A small servo tilts a drone's two spotlights through a pair of gears. You're designing the gear on the lamp axle.

The servo's gear is acetal and has 22 teeth of module 0.8 at 20 degrees. The shafts lie 17.7 mm apart, and the lamps must turn exactly as far as the servo, through 120 degrees. The axle is a steel tube of 5.98 mm with the lamps' wires inside. A steel pin, 1.5 mm thick and 10 mm long, crosses it and sticks out equally on both sides; it may be used to carry torque. Along the axle there is room for 6 mm between the housing's wall and the servo. The servo gives the axle 0.15 N m in use and 0.45 at its peak. No one will grease the gears, and they should be quiet. 10,000 a year.

Equal travel calls for an equal gear: 22 teeth, module 0.8. Acetal runs dry, and moulding gives the teeth without cutting. But plain acetal wears and squeaks against acetal, and the servo's gear is acetal too, so this one must be moulded in a grade with about 2% of silicone oil in it. The teeth of both gears are thinned for 0.1 mm of backlash. The shafts lie 0.1 mm further apart than the gears' 17.6 mm, which adds 0.07, so the backlash is 0.17 mm.

At the peak the tooth force is 0.45/0.0088 = 51 N. Over a width of 5.5 mm, the usual form factor of 0.33 would give about 35 MPa, but it counts on round roots, thicker than these. With sharp roots a tooth would be 1.30 mm thick there, and 48 N would bend it from 1.68 mm above: 6 x 48 x 1.68/(5.5 x 1.30²) = 52 MPa. The sharp corner would raise that further, and acetal yields at about 60 MPa. So the roots have a radius of 0.3 mm, which clears the other gear's tips. The weakest section is then 1.37 mm thick and lies 1.50 mm below the force, so the peak is 6 x 48 x 1.50/(5.5 x 1.37²) = 42 MPa, and in use a third of it. A round root raises that too, but less, and while the force is at a tooth's tip, a second pair of teeth shares it. The servo's gear bears the same force, so its designer is asked for the same radius.

The 5.90 mm bore is a press fit, but acetal creeps and such a fit loosens with time. So the torque goes through the cross pin, which lies in a slot 10.4 mm long in one face. The slot is 1.75 mm deep, and the pin sinks below the surface. At the peak each end of the pin presses on the slot with 0.45/0.008 = 56 N, over a length of 2 mm. The pin is round and the slot's sides are flat, so they touch along a line at first. The pin beds in by about 0.04 mm, until the acetal carries it at 60 MPa on a strip 0.47 mm wide. Once the press fit has loosened, that gives the lamps about half a degree of play each way.

A ring-shaped groove 2.6 mm deep in the other face leaves similar walls at hub and rim. The web between them stays 2.9 mm thick, about twice as much, because the slot lies in it. So the gear stays nearly round, but it shrinks more at the slot's end, and the mould's teeth must be corrected for that taper after the first shots.

The model, in build123d:

```python
"""Axle gear. The cross pin lies in the slot in its face."""

import math
from build123d import *

CUT = Mode.SUBTRACT
GEAR_MODULE, GEAR_TEETH, GEAR_X, GEAR_W = 0.8, 22, -33.3, 5.5
PIN_D, PIN_L, PIN_X = 1.5, 10, GEAR_X + GEAR_W - 1  # the axle gear's cross pin
GEAR_ROOT_R = 0.3               # at the foot of each tooth; it ends below the other gear's tips


def block(x0, x1, y0, y1, z0, z1):
    return Solid.make_box(x1 - x0, y1 - y0, z1 - z0, Plane((x0, y0, z0)))


def turned(profile, at=(0, 0, 0), along=(0, 0, 1)):
    """A body of revolution from its section, as (radius, height)."""
    section = Face(Wire.make_polygon([(r, 0, z) for r, z in profile]))
    return Plane(at, z_dir=along) * Solid.revolve(section, 360, Axis.Z)


def rod(d, at, along, length, draft=0):
    """A round boss or core pin; draft narrows it along its length."""
    return turned([(0, 0), (d / 2, 0), (d / 2 - length * slope(draft), length), (0, length)], at, along)


def slope(degrees):
    return math.tan(math.radians(degrees))


UP = (0, 0, 1)
AXLE_D = 5.98


def gear(bore):
    """Involute spur gear, 20 degrees, thinned for 0.1 of backlash in a pair at the standard distance."""
    pitch = GEAR_MODULE * GEAR_TEETH / 2
    base, involute = pitch * math.cos(math.radians(20)), lambda a: math.tan(a) - a
    half = lambda r: (math.pi * GEAR_MODULE / 2 - 0.05) / (2 * pitch) + involute(math.radians(20)) - involute(math.acos(min(base / r, 1)))
    polar = lambda r, a: (r * math.cos(a), r * math.sin(a))
    radii, root, edges = (base, pitch, pitch + GEAR_MODULE), pitch - 1.25 * GEAR_MODULE, []
    for k in range(GEAR_TEETH):
        a, b = 2 * math.pi * k / GEAR_TEETH, 2 * math.pi * (k + 1) / GEAR_TEETH
        up, down = [polar(r, a - half(r)) for r in radii], [polar(r, a + half(r)) for r in reversed(radii)]
        gap = [down[-1], polar(root, a + half(base)), polar(root, b - half(base)), polar(base, b - half(base))]
        edges += [Edge.make_three_point_arc(*up), Edge.make_line(up[-1], down[0]), Edge.make_three_point_arc(*down), *map(Edge.make_line, gap, gap[1:])]
    with BuildPart() as wheel:
        extrude(Face(Wire(edges)), GEAR_W, UP)
        fillet(wheel.edges().filter_by(Axis.Z).filter_by(lambda edge: math.hypot(edge.center().X, edge.center().Y) < base - 0.1), GEAR_ROOT_R)
        add(bore, mode=CUT)
        add(turned([(4.4, -1), (4.6, 2.6), (6.3, 2.6), (6.5, -1)]), mode=CUT)  # cored out
    return wheel.part


slot = Rot(0, 0, -180 / GEAR_TEETH) * block(-PIN_L / 2 - 0.2, PIN_L / 2 + 0.2, -PIN_D / 2, PIN_D / 2, PIN_X - GEAR_X - PIN_D / 2, GEAR_W + 1)

result = gear([rod(AXLE_D - 0.08, (0, 0, -1), UP, GEAR_W + 2), slot])
```
